- Shows the gripper's type and pressure rating for as long as it is in service.
- Place: a broad, flat, anodised aluminium face. Datum: the rear edge of that face, on its centreline.
- Two switch grooves run along the face. Their chamfered edges leave a flat strip 10.2 mm wide, centred on the datum line. Switches slide in these grooves and must not catch on the label.
- A rubber cover begins 45 mm from the datum.
- The same face can serve as a mounting face, so the label should add as little height as possible.
- Coolant splash, wiping with a rag, -10 to 60 °C.
- 12,000 a year.

Coolant and rags rule out paper. Polyester film with its own adhesive withstands both, and a steel-rule die cuts it cheaply at this volume.

The strip between the grooves sets the width: 9.4 mm leaves 0.4 mm on each side for placing it by hand, so no edge hangs over a groove where a switch could lift it. The length is 35.5 mm, which fits well short of the cover and gives room for type and rating in a single line.

Corners are rounded to 1.2 mm, because square corners are the first to peel when wiped. The film is 0.1 mm thick. That still stands proud of the face, so a user who mounts the gripper on this side must relieve the plate or take the label off.

CAD program (CadQuery, mm):

```python
"""Label. The origin is the centre of its adhesive side, on the face's centreline and 18.85 mm from the rear edge; X runs toward the cover, Z out of the face."""

import cadquery as cq

LABEL_L = 35.5
LABEL_W = 9.4
LABEL_T = 0.1
LABEL_R = 1.2

label = (
    cq.Workplane("XY")
    .rect(LABEL_L, LABEL_W)
    .extrude(LABEL_T)
    .edges("|Z")
    .fillet(LABEL_R)
)

result = label
```
